This is the rear half shell of a toy robot's right upper arm, 100,000 a year. Datum: the shoulder axis for height and depth, and the arm's middle for width.

The torso's seat, 26 mm across, is 19 mm inboard on the shoulder axis, and its face falls back by 1.3° toward its edge. Going inward from it, the arm turns in a 15.6 mm bore through a wall 3 mm deep and in a second one from 9.2 to 10.6 mm. Between them is a room 19.8 mm across, up to 6.4 mm deep. An O-ring, 15 × 1.5 mm, needs 20% squeeze against the wall's inner face to hold the pose.

The front half's screw bosses, 4.6 mm across for 2.3 × 8 mm tapping screws with 4.4 mm heads, end 7 mm ahead of the joint at 2 mm outboard, height 0, and 3 mm ahead at 0, −13.5. The shells meet on a rim 37 mm wide at height 3, ending at −33. There the elbow link leaves, 12 mm wide, centred 2.5 mm outboard and 4 mm deep behind the joint. Above the end wall it has a heel 5.7 mm deep; its top, 6.2 mm deep, lies at −20. Above that wall, too, an ear on each side reaches 8 mm from the link's middle and 3 mm ahead of and behind the joint.

Loads: 70 N along the arm; 30 N at the fist, 130 mm away, so 3.9 N·m.

The 3.9 N·m at the shoulder shapes this half. Half of the peg is moulded on it: 15.3 mm across and 11.2 mm long, so it runs in both bearings. Its flange starts 4.2 mm from the seat, which leaves 1.2 mm for the 1.5 mm O-ring, the 20% asked for. A hollow core keeps the peg's wall from sinking.

ABS, injection moulded, suits a coloured shell that must also give a little. The skin is 1.2 mm. A pad behind the peg and two 1.1 mm ribs lead the peg's load on into the arm.

The end wall is 2.6 mm thick, because the link's heel and ears hook behind it when the arm is pulled. A 1.6 mm bulkhead higher up holds the link's top, so the link cannot tilt. Both are notched with 0.1 to 0.15 mm of play.

Two tubes reach past the joint and centre the front half's bosses in recesses 1 mm deep. The screws go in from behind, down wells that hide their heads.

CAD program (CadQuery, mm):

```python
"""Right upper arm back."""

import math
import cadquery as cq

WALL = 1.2
END_WALL = 2.6  # where the elbow link is trapped
DRAFT = 1.5  # shells
RIB_DRAFT = 0.7  # notches; the ribs take BORE_DRAFT
BORE_DRAFT = 0.6
FAR = 70  # past any skin
LOFT_STEP = 3.5
TUBE_D, WELL_D, CLEAR_D, SEAT = 6.9, 4.9, 2.6, 1.6
SPIGOT_D, SPIGOT_DEEP = 4.9, 1
ARM_X = 63
SHOULDER_SEAT = 44
ELBOW_X = 2.5
SWIVEL_PLAY = 0.3
ARM_PEG_D, ARM_PEG_BORE, ARM_PEG_LONG, ARM_COLLAR_R = 15.3, 10, 11.2, 11
ARM_RING = (3, 4.2)
ARM_FLANGE_R = 9.5
ARM_FLANGE_T = 1.8
# height, the two sides, depth and roundness of each section
ARM = ((-33, -8, 13, 8, 3.5), (-23, -10.6, 14, 9.5, 3.5), (-17, -13.6, 15.5, 13, 3.3), (-9, -17, 17.5, 18, 3.2),
       (3, -18, 19, 20, 3.2), (10, -17.5, 17.5, 21, 3.2), (17, -13.5, 12.5, 20, 3.4), (21.5, -9.5, 8.5, 17, 3.6))
ARM_CAP = ((-7, 9.5), (7.5, 9.5), (6, 19), (-6, 19))
ARM_SITES = ((2, 0, 7), (0, -13.5, 3))  # (x, z, depth) of screw joints: the depth is where the boss that takes the thread ends
ARM_RIB_Z, ARM_RIB_T, ARM_PAD_X, ARM_RIB_X = 6.4, 1.1, -15.2, -2  # a pad behind the peg, and two ribs that carry its walls on into the arm
ELBOW_W = 12
ELBOW_TAB = -23
ELBOW_NECK = 4
ELBOW_PLAY = 0.15
ELBOW_TOP, ELBOW_TOP_Y, BULKHEAD_T = -20, 6.2, 1.6  # the link's top and its depth behind; a bulkhead holds it
SEAT_DRAFT = math.tan(math.radians(1.3))
SHOULDER_PEG = (SHOULDER_SEAT - ARM_X, 0, 0)
ARM_END = ARM[0][0]


def prism(a0, a1, b0, b1, c0, c1, draft):
    """A block over x = a0..a1, z = b0..b1 at y = c0, that narrows by the draft on its way to c1, or widens if that is negative."""
    taper = 2 * abs(c1 - c0) * math.tan(math.radians(draft))
    return (
        cq.Workplane("ZX", origin=((a0 + a1) / 2, c0, (b0 + b1) / 2))
        .rect(b1 - b0, a1 - a0)
        .workplane(offset=c1 - c0)
        .rect(b1 - b0 - taper, a1 - a0 - taper)
        .loft(ruled=True)
    )


def post(a, b, d, c0):
    """A round post along +y, d across at c0, that widens by a degree."""
    long = FAR - c0
    return cq.Workplane(obj=cq.Solid.makeCone(
        d / 2, d / 2 + long * math.tan(math.radians(1)), long, cq.Vector(a, c0, b), cq.Vector(0, 1, 0)))


def span(values, v):
    """The index of the last of the rising values that is not above v."""
    return sum(x <= v for x in values) - 1


def slopes(rows):
    rates = [[(q - p) / (b[0] - a[0]) for p, q in zip(a, b)] for a, b in zip(rows, rows[1:])]
    return [rates[0], *([2 * p * q / (p + q) if p * q > 0 else 0 for p, q in zip(a, b)] for a, b in zip(rates, rates[1:])), rates[-1]]


ARM_SLOPES = slopes(ARM)


def row_at(b):
    """The sizes at b, on curves through the rows that never overshoot them."""
    b = min(max(b, ARM[0][0]), ARM[-1][0])
    k = min(span([r[0] for r in ARM], b), len(ARM) - 2)
    h = ARM[k + 1][0] - ARM[k][0]
    t = (b - ARM[k][0]) / h
    return [(1 + 2 * t) * (1 - t) ** 2 * p + t * (1 - t) ** 2 * h * u + t * t * (3 - 2 * t) * q + t * t * (t - 1) * h * v
            for p, q, u, v in zip(ARM[k], ARM[k + 1], ARM_SLOPES[k], ARM_SLOPES[k + 1])][1:]


GIVES = (1, -1, -1, 0)


def sunk_row(b, sink):
    """The sizes at b of a surface that lies sink under the skin; GIVES: how much of it each size takes."""
    near = [(row_at(b + sink * math.sin(t)), sink * math.cos(t)) for t in (k * math.pi / 16 for k in range(-8, 9))]
    return [(max if g * sink > 0 else min)(r[i] + g * deep for r, deep in near) if g else near[8][0][i] for i, g in enumerate(GIVES)]


def arch(a0, a1, high, n, lean):
    """Points at even steps over a superellipse that stands on y = -1 and leans in by the draft, and its end tangents."""
    middle, half = (a0 + a1) / 2, (a1 - a0) / 2
    fine = []
    for k in range(241):
        t = math.pi * k / 240
        rise = abs(math.sin(t)) ** (2 / n) if abs(math.sin(t)) > 1e-9 else 0
        fine.append(cq.Vector(middle + (half - min(lean * high, half / 2) * rise) * math.copysign(abs(math.cos(t)) ** (2 / n), math.cos(t)),
                              (high + 1) * rise - 1))
    run = [0]
    for p, q in zip(fine, fine[1:]):
        run.append(run[-1] + (q - p).Length)
    points = [fine[0]]
    for k in range(1, 14):
        s = run[-1] * k / 14
        i = span(run, s)
        points.append(fine[i] + (fine[i + 1] - fine[i]) * ((s - run[i]) / (run[i + 1] - run[i])))
    points.append(fine[-1])
    return points, [way.normalized() * (run[-1] / 14) for way in (cq.Vector(-lean, 1), cq.Vector(-lean, -1))]


def under(sink):
    """All that lies sink or more under the skin; it reaches a little past the parting."""
    first, last = ARM[0][0] + sink, ARM[-1][0] - sink
    fine = []
    for k in range(161):
        b = first + (last - first) * k / 160
        fine.append((b, *sunk_row(b, sink)))
    run = [0]
    for p, q in zip(fine, fine[1:]):
        run.append(run[-1] + math.hypot(q[0] - p[0], max(abs(v - u) for u, v in zip(p[1:], q[1:]))))
    count, wires = min(max(round(run[-1] / LOFT_STEP), 12), 40), []
    for k in range(count + 1):
        s = run[-1] * k / count
        i = min(span(run, s), 159)
        low, high = fine[i], fine[i + 1]
        b = low[0] + (high[0] - low[0]) * (s - run[i]) / (run[i + 1] - run[i])
        steep = min(max(math.hypot(1, (high[j] - low[j]) / (high[0] - low[0])) for j in (1, 2)), 2.5)
        tilt = math.tan(math.radians(1)) * (1 - 2 * k / count)  # drafts both ends
        points, ways = arch(*sunk_row(b, sink), math.tan(math.radians(DRAFT)) * steep)
        points = [cq.Vector(p.x, p.y, b + tilt * p.y) for p in points]
        ways = [cq.Vector(w.x, w.y, tilt * w.y) for w in ways]
        curve = cq.Edge.makeSpline(points, tangents=ways, parameters=list(range(len(points))), scale=False)
        wires.append(cq.Wire.assembleEdges([curve, cq.Edge.makeLine(points[-1], points[0])]))
    return cq.Workplane(obj=cq.Solid.makeLoft(wires))


def shoulder_peg():
    """Half a collar, which meets the torso's seat at the edge of the bore, and half a peg with its flange."""
    r, seat, flange = ARM_PEG_D / 2, (ARM_PEG_D + SWIVEL_PLAY) / 2 * SEAT_DRAFT - 0.01, ARM_RING[1]
    profile = [(0, -4.6), (ARM_COLLAR_R + 1.2, -4.6), (ARM_COLLAR_R, seat - 0.3), (r, seat), (r, flange - 0.02), (ARM_FLANGE_R, flange + 0.02),
               (ARM_FLANGE_R, flange + ARM_FLANGE_T - 0.04), (r, flange + ARM_FLANGE_T), (r, ARM_PEG_LONG - 0.4), (r - 0.3, ARM_PEG_LONG - 0.1),
               (0, ARM_PEG_LONG)]
    return (
        cq.Workplane("XZ", origin=SHOULDER_PEG)
        .polyline([(-s, r) for r, s in profile])
        .close()
        .revolve(180, (0, 0, 0), (-1, 0, 0))
    )


def peg_core():
    r = ARM_PEG_BORE / 2
    return (
        cq.Workplane("XZ", origin=SHOULDER_PEG)
        .polyline([(5.1, 0), (5, r), (-ARM_PEG_LONG - 1, r), (-ARM_PEG_LONG - 1.1, 0)])
        .close()
        .revolve(360, (0, 0, 0), (-1, 0, 0))
    )


def notch(half, b0, b1, deep):
    """A drafted notch in the rim."""
    return prism(ELBOW_X - half, ELBOW_X + half, b0, b1, deep, -1, -RIB_DRAFT)


def hollow():
    """The room inside the half shell; the wall at the elbow is END_WALL thick."""
    return under(WALL).cut(prism(-FAR, FAR, ARM_END - END_WALL, ARM_END + END_WALL, -2, 30, -1))


def arm_ribs():
    ribs = prism(-20, ARM_PAD_X, -ARM_RIB_Z, ARM_RIB_Z, 0.05, 30, -BORE_DRAFT)
    for z in (ARM_RIB_Z, -ARM_RIB_Z):
        ribs = ribs.union(prism(-20, ARM_RIB_X, z - ARM_RIB_T / 2, z + ARM_RIB_T / 2, 0.05, 30, -BORE_DRAFT))
    return ribs.union(prism(-20, 20, ELBOW_TOP - BULKHEAD_T, ELBOW_TOP, 0.05, 30, -BORE_DRAFT))


def spigot(a, b, c):
    """The recess that centres a boss, and the hole for its screw."""
    profile = [(0, SEAT + 1), (CLEAR_D / 2, SEAT + 1), (CLEAR_D / 2, 0), (SPIGOT_D / 2 - 0.05, 0),
               (SPIGOT_D / 2 + 0.15, -SPIGOT_DEEP - 0.2), (0, -SPIGOT_DEEP - 0.2)]
    return cq.Workplane("XY", origin=(a, -c, b)).polyline(profile).close().revolve(360, (0, 0, 0), (0, 1, 0))


def make_left_upper_arm_back():
    arm = under(0).cut(cq.Workplane("XZ").rect(600, 600).extrude(9))

    # raised cap, with two grooves
    cap = cq.Workplane("XZ").polyline(ARM_CAP).close().extrude(-FAR).edges("|Y").fillet(1)
    arm = arm.union(cap.intersect(under(-0.8)))
    grooves = cq.Workplane("XZ", origin=(0, -0.5, 0)).pushPoints([(0, 12), (0, 15)]).rect(9, 1).extrude(-FAR - 0.5)
    arm = arm.cut(grooves.cut(under(-0.3)))

    arm = arm.union(shoulder_peg()).cut(hollow())

    # ribs and tubes, ended in the middle of the wall
    outside = cq.Workplane("XZ").rect(600, 600).extrude(-2 * FAR).cut(under(WALL / 2))
    arm = arm.union(arm_ribs().cut(outside))
    for a, b, c in ARM_SITES:
        arm = arm.union(post(a, b, TUBE_D, -c - SPIGOT_DEEP).cut(outside))
    for a, b, c in ARM_SITES:
        arm = arm.cut(post(a, b, WELL_D, SEAT - c))

    # bore of the peg, and room for the elbow link
    half = ELBOW_W / 2 + ELBOW_PLAY
    arm = (
        arm.cut(peg_core())
        .cut(notch(half - 0.05, ELBOW_TAB - 0.5, ELBOW_TOP + 1, ELBOW_TOP_Y + 0.1))
        .cut(notch(half, ARM_END - 2, ARM_END + 4, ELBOW_NECK + ELBOW_PLAY))
    )
    for site in ARM_SITES:
        arm = arm.cut(spigot(*site))
    return arm


part = make_left_upper_arm_back()

result = part.mirror("YZ")
```
